Under a litter box's lid, a bolt locks the lid to the drum's ledge. It hangs from a sliding latch by four 2.9 mm screws at ±7 mm across and ±32 mm along from the latch's middle; the ends of the latch's bosses are the datum plane. When locked, the ledge's edge lies about 29 to 30 mm to the right of that middle, with its underside 0.2 to 0.4 mm above the plane. A screw lug fills the edge for 15 mm each side of a line 12 mm ahead of the middle. Pressing the lid down must push the bolt back against a 4 to 9 N spring, and the latch's stroke of 5.5 mm must free it. Upside down, the lid pulls with up to 30 N. 60,000 a year, washed now and then.

The bolt slides and snaps, so I mould it in acetal. It is a plate 3 mm thick, 25 by 92 mm, with two prongs 14 mm wide that pass the lug on both sides with 2 mm to spare.

The prongs reach 32.5 mm from the latch's middle, so they lap the ledge by about 2.5 to 3.5 mm, and the 5.5 mm stroke draws them clear. At 15 N each, on an arm of about 18.5 mm, a prong sees 15 × 18.5 / 21 = 13 MPa, which is little for acetal.

Under each prong a narrow nose reaches 7 mm below the top. Its steep ramp starts just inside the ledge's edge and runs out 3.8 mm over 6 mm of height. Against 9 N of spring that asks for some 6 N of push before friction. The prongs' tips are bevelled too.

CAD program (build123d, mm):

```python
"""Latch bolt."""

from functools import cache
from build123d import *

SMALL_CLEAR = 3.2
SEAM_Y = 10
LATCH_X = 32
LATCH_Y = 22
LATCH_W = 31
LATCH_SCREWS = [(LATCH_X + x, LATCH_Y + y) for x in (-7, 7) for y in (-32, 32)]
BOLT_TOP, BOLT_T, BOLT_TIP, BOLT_W, PRONG_W = 223.7, 3, 64.5, 92, 14
NOSE_L, NOSE_H, NOSE_W = 3.8, 7, 2.4  # the ramp under each prong
PRONG_YS = [SEAM_Y + y for y in (-24, 24)]


def across(y):
    """A sketch plane square to the drum's axis: it has x and z, and looks to the front."""
    return Plane.XZ.offset(-y)


def level(z):
    return Plane.XY.offset(z)


@cache
def make_latch_bolt():
    """Screwed under the latch; its two prongs reach under the drum's ledge.
    The origin lies on the drum's axis: the latch's middle is at x = 32, y = 22, its bosses end at z = 223.7, and the front is toward -y"""
    with BuildPart() as bolt:
        with BuildSketch(level(BOLT_TOP)) as plan:
            with Locations((LATCH_X, LATCH_Y)):
                Rectangle(LATCH_W - 6, BOLT_W)
            with Locations(*[((LATCH_X + BOLT_TIP) / 2, y) for y in PRONG_YS]):
                Rectangle(BOLT_TIP - LATCH_X, PRONG_W)
            fillet(plan.vertices(), 1.2)
            with Locations(*LATCH_SCREWS):
                Circle(SMALL_CLEAR / 2, mode=Mode.SUBTRACT)
        extrude(amount=-BOLT_T)
        with BuildSketch(Plane.XZ):  # lead-in
            Polygon((BOLT_TIP - 2.8, BOLT_TOP - BOLT_T), (BOLT_TIP, BOLT_TOP - BOLT_T), (BOLT_TIP, BOLT_TOP - 1), align=None)
        extrude(amount=BOLT_W, both=True, mode=Mode.SUBTRACT)
        for y in PRONG_YS:  # steep ramps, on which the ledge pushes the bolt back as the lid goes down
            with BuildSketch(across(y)):
                Polygon((BOLT_TIP, BOLT_TOP - 1), (LATCH_X, BOLT_TOP - 1), (LATCH_X, BOLT_TOP - BOLT_T), (BOLT_TIP - NOSE_L - 2, BOLT_TOP - NOSE_H),
                        (BOLT_TIP - NOSE_L, BOLT_TOP - NOSE_H), align=None)
            extrude(amount=NOSE_W / 2, both=True)
    return bolt.part


result = make_latch_bolt()
```
